- The stiff inside of a padded roller that pushes on a patient's shin; it turns freely on a fixed pin.
- Pin: 20 mm diameter, 143 mm long between the faces at its two ends.
- A plain bush sits in each end of the core: 25.1 mm outside, 18 mm inserted, with a 28 mm rim 2 mm thick. The whole needs about 0.5 mm of end play on the pin.
- A foam pad with a 27 mm bore is pushed over the outside and must stay put.
- Load: 430 N across the roller, at worst in the middle.
- Two per machine, 300 a year.

Pin length less two rims and the play gives the core's length: 143 − 4 − 0.5 = 138.5 mm. It is sawn from 28 × 2 mm aluminium tube, a stock size that stretches the 27 mm foam bore by 1 mm and so grips it.

The load hardly troubles it. With 430 N in the middle the moment is at most 430 × 138.5 / 4 = 15 N m, which is 15 MPa. The tube's 24 mm bore also stays 2 mm clear of the pin all round, so only the bushes touch it.

Tube bores aren't accurate enough for a press fit. Both ends are therefore reamed to 25 mm, which leaves a 1.5 mm wall and gives the bushes 0.1 mm of interference. The seats are 20 mm deep, 2 mm more than the bush needs, so it always seats on its rim. Tumbling takes off the burrs before the foam goes on.

CAD program (OpenSCAD, mm):

```openscad
// Roller core.

$fn = 96;
eps = 0.01;

PIN_LONG = 143;
CORE_D = 28;
CORE_WALL = 2;
BUSH_RIM = 2;
BUSH_PLAY = 0.5;
CORE_LONG = PIN_LONG - 2 * BUSH_RIM - BUSH_PLAY;
// the tube is reamed at both ends, and the bushes are pressed in
CORE_SEAT = 25;
BUSH_LONG = 20;

// A cylinder or sleeve along z.
module ring(outside, inside, start, end) {
    translate([0, 0, start])
        linear_extrude(end - start)
            difference() {
                circle(d = outside);
                if (inside > 0)
                    circle(d = inside);
            }
}

difference() {
    ring(CORE_D, CORE_D - 2 * CORE_WALL, 0, CORE_LONG);
    ring(CORE_SEAT, 0, -eps, BUSH_LONG);
    ring(CORE_SEAT, 0, CORE_LONG - BUSH_LONG, CORE_LONG + eps);
}
```
